Each finger of a robot's gripper swings on flat arms, two of which are driven, one on either side of a worm wheel. Design the driven arm.

- Datum: the wheel's axis. A 3 mm steel pin passes there, a second through the wheel 7 away, and a third, in the same line, carries the finger at 45. All three must sit tight in the arm.
- Space along the pins: from the wheel's hub to the housing's wall there are 3.6.
- A parallel link 9 wide moves in the same layer; its centreline comes as near as 11.5.
- Peak grip is 30 N a finger, at a point about 33 beyond the finger's pin.
- Shoes bring grit and damp.

With four in every gripper, that is 400 a year.

The pins fix three points in a line, so what remains is width, thickness and fit. A thickness of 3 leaves 0.3 on each side in the 3.6 gap. A width of 9 with round ends leaves 2.5 to the neighbouring link when the jaws close.

That is enough. Each arm takes half the grip, 15 N, which bends it with 15 × 38 = 570 N mm at the drive pin's hole. With 6 of the 9 mm left there, the bending stress is about 15 MPa, and the pull along the arm adds some 2. The drive pin presses on its hole with about 11 MPa.

So 6061 sheet will do. The outline is laser-cut, and the holes are drilled and reamed in a jig, because a laser's edge is too rough and tapered for a press fit. At 2.98 they grip the 3 mm pins, so the arms and the wheel turn as one. Anodising protects the surface from damp and grit. It comes before the drilling and reaming, because a layer 0.01 thick would narrow the holes by about 0.01, and the press fit is only 0.02.

The part in build123d (millimetres):

```python
"""Finger crank."""

from build123d import *

TIGHT = 0.02
LINK_LONG = 45
LINK_W = 9
LINK_T = 3
DRIVE_PIN = 7
ADD = Mode.ADD
CUT = Mode.SUBTRACT
ORIGIN = [(0, 0)]
PLAN = Plane.XY


def pad(sketch, start, end, mode=ADD, on=PLAN):
    """Extrudes a sketch between two heights over a plane."""
    extrude(on.offset(min(start, end)) * sketch, abs(end - start), dir=on.z_dir, mode=mode)


def rounds(d, start, end, at=ORIGIN, mode=ADD, on=PLAN):
    with BuildSketch() as circles:
        with Locations(*at):
            Circle(d / 2)
    pad(circles.sketch, start, end, mode, on)


def holes(d, start, end, at=ORIGIN, on=PLAN):
    rounds(d, start, end, at, CUT, on)


LINK_HOLES = [(0, 0), (LINK_LONG, 0)]
at = LINK_HOLES + [(DRIVE_PIN, 0)]

with BuildPart() as link:
    with BuildSketch():
        with Locations((LINK_LONG / 2, 0)):
            SlotCenterToCenter(LINK_LONG, LINK_W)
    extrude(amount=LINK_T)
    holes(3 - TIGHT, 0, LINK_T, at)

result = link.part
```
